The home sensor of a rotary table, and the plug for its lead, need a common mount on the housing's flat side. Datum: the midpoint between the two housing screws, on that flat.

- Housing: two M3 threads, 25 mm apart, level.
- Sensor: held by two M2 screws, 10 mm apart, level with the M3 ones. Its slot is centred 3.5 mm from its mounting face and must lie 6 mm from the housing.
- The sensor must shift 1 mm either way, sideways, to trim the home angle.
- Plug: M8 × 0.5 panel type with a 10 mm hexagon; it points sideways, below the sensor. Users pull on its cable.
- A 2.5 mm lead joins the two, and should not need to flex when the angle is trimmed.
- Dry indoor use; 800 a year; cheap.

The slot must lie 6 mm from the housing and the sensor itself uses 3.5 mm, so the plate between them is 2.5 mm thick. That thickness also gives the plug's fine M8 × 0.5 thread five turns.

At this price it is one piece of DC01 sheet, cut by laser, bent once, then drilled and tapped in a jig and zinc plated.

The plate is 36 mm wide. Its M3 holes are slots of 5.4 × 3.4 mm, which gives the 1 mm of trim either way. Sensor and plug ride on the same piece, so the lead between them never moves.

The plug sits on a tab 14 mm high, bent out from the plate's lower side with a 2 mm inside radius. Its hole is 10 mm from the housing, so the hexagon clears the wall by about 4 mm. A pull on the cable goes through the tab into the M3 screws and not into the sensor.

CAD program (FreeCAD, mm):

```python
"""Sensor bracket. Origin: on the housing, between the screws."""

import math

import FreeCAD as App
import Part
from FreeCAD import Vector

SENSOR_SCREW_Y = 5
BRACKET_T, BRACKET_BEND_R, BRACKET_W, BRACKET_TOP, BRACKET_FOOT = 2.5, 2, 36, 7, 24
BRACKET_SCREW_Y = 12.5
BRACKET_SLOT = (5.4, 3.4)
TAB_Y, TAB_L, TAB_H, SOCKET_OUT = 22, 16, 14, 10
SOCKET_THREAD = 8


def slot(y, length, width):
    """A slot along y, as a cutter through the plate."""
    r = width / 2
    h = length / 2 - r
    a, b = Vector(0, y - h, -r), Vector(0, y + h, -r)
    c, d = Vector(0, y + h, r), Vector(0, y - h, r)
    wire = Part.Wire([
        Part.LineSegment(a, b).toShape(),
        Part.Arc(b, Vector(0, y + h + r, 0), c).toShape(),
        Part.LineSegment(c, d).toShape(),
        Part.Arc(d, Vector(0, y - h - r, 0), a).toShape(),
    ])
    cutter = Part.Face(wire).extrude(Vector(-BRACKET_T - 2, 0, 0))
    return cutter.translated(Vector(1, 0, 0))


SOCKET_AT = Vector(-SOCKET_OUT, TAB_Y + BRACKET_T, TAB_H / 2 - BRACKET_FOOT)  # on the bracket

# Tab, bent away from the housing
outer_r = BRACKET_BEND_R + BRACKET_T
bend_x, bend_y = -outer_r, TAB_Y - BRACKET_BEND_R


def bend_point(r, angle):
    """A point on the bend, at the foot of the bracket."""
    a = math.radians(angle)
    return Vector(bend_x + r * math.cos(a), bend_y + r * math.sin(a), -BRACKET_FOOT)


outer = [bend_point(outer_r, a) for a in (0, 45, 90)]
inner = [bend_point(BRACKET_BEND_R, a) for a in (90, 45, 0)]
outer_start = Vector(0, 0, -BRACKET_FOOT)
outer_end = Vector(-TAB_L, TAB_Y + BRACKET_T, -BRACKET_FOOT)
inner_end = Vector(-TAB_L, TAB_Y, -BRACKET_FOOT)
inner_start = Vector(-BRACKET_T, 0, -BRACKET_FOOT)
profile = Part.Wire([
    Part.LineSegment(outer_start, outer[0]).toShape(),
    Part.Arc(*outer).toShape(),
    Part.LineSegment(outer[2], outer_end).toShape(),
    Part.LineSegment(outer_end, inner_end).toShape(),
    Part.LineSegment(inner_end, inner[0]).toShape(),
    Part.Arc(*inner).toShape(),
    Part.LineSegment(inner[2], inner_start).toShape(),
    Part.LineSegment(inner_start, outer_start).toShape(),
])
tab = Part.Face(profile).extrude(Vector(0, 0, TAB_H))

# Plate, with a square corner where the tab joins it
plate = Part.makeBox(BRACKET_T, BRACKET_W, BRACKET_TOP + BRACKET_FOOT,
                     Vector(-BRACKET_T, -BRACKET_W / 2, -BRACKET_FOOT))
corners = [e for e in plate.Edges
           if e.Length < BRACKET_T + 0.01 and (e.CenterOfMass.y < 0 or e.CenterOfMass.z > 0)]
plate = plate.makeFillet(BRACKET_T, corners)

bracket = plate.fuse(tab).removeSplitter()

cutters = []
for side in (-1, 1):
    cutters.append(slot(side * BRACKET_SCREW_Y, *BRACKET_SLOT))
    cutters.append(Part.makeCylinder(1, BRACKET_T + 2, Vector(1, side * SENSOR_SCREW_Y, 0), Vector(-1, 0, 0)))
cutters.append(Part.makeCylinder(SOCKET_THREAD / 2, BRACKET_T + 2, SOCKET_AT + Vector(0, 1, 0), Vector(0, -1, 0)))

result = bracket.cut(cutters).removeSplitter()
Part.show(result)
```
